A hand-opened catch keeps a stair climber's detachable column on its pivot shaft, and this pin is the catch's hinge. It passes through two fixed plates, 3 mm thick with their outer faces 146 mm apart, and through the catch's two 3 mm sides just inside them, 139 mm apart over their outer faces. All four holes are 8.25 mm. A torsion spring of 12 mm inside diameter sits round its middle. The catch is loaded most when someone lifts the 47 kg crawler by the column; allow 1 kN for jolts. It must come out for repair. Yearly need: 400.

Half the load crosses from each side of the catch to the plate next to it, with 3.5 mm between their middles. On a pin of 7.94 mm that is 500 × 3.5 / 49 = 36 MPa in bending and 10 MPa in shear, which C45 carries easily.

A bright bar already has the diameter, so turning only faces the ends and cuts two grooves. The pin is 154 mm long and stands 4 mm out of each plate.

Each groove is 6 mm in diameter and 0.75 mm wide, and starts 0.25 mm outside the plate for a standard snap clip. With a clip at both ends there is no head to turn, and the pin can be driven out either way. Chamfered ends help it through the four holes. Zinc plating protects it.

The part in CadQuery (millimetres):

```python
"""Keeper pin."""

import cadquery as cq

FOOT_X = 70
FOOT_T = 3
KEEPER_PIN = 8
FOOT_OUT = FOOT_X + FOOT_T
KEEPER_PIVOT = (-FOOT_OUT - 4, [(KEEPER_PIN - 0.06, FOOT_OUT + 4)])
KEEPER_GROOVES = [(6, start, 0.75) for start in (FOOT_OUT + 0.25, -FOOT_OUT - 1)]  # DIN 6799: diameter, start, width


def grooved_pin(shaft, *grooves, edge=0.5):
    z, [(diameter, end)] = shaft
    pin = (
        cq.Workplane("XY", origin=(0, 0, z))
        .circle(diameter / 2)
        .extrude(end - z)
        .faces("<Z or >Z")
        .edges()
        .chamfer(edge)
    )
    for d, start, width in grooves:
        pin = pin.cut(cq.Workplane("XY", origin=(0, 0, start)).circle(d).circle(d / 2).extrude(width))
    return pin


result = grooved_pin(KEEPER_PIVOT, *KEEPER_GROOVES)
```
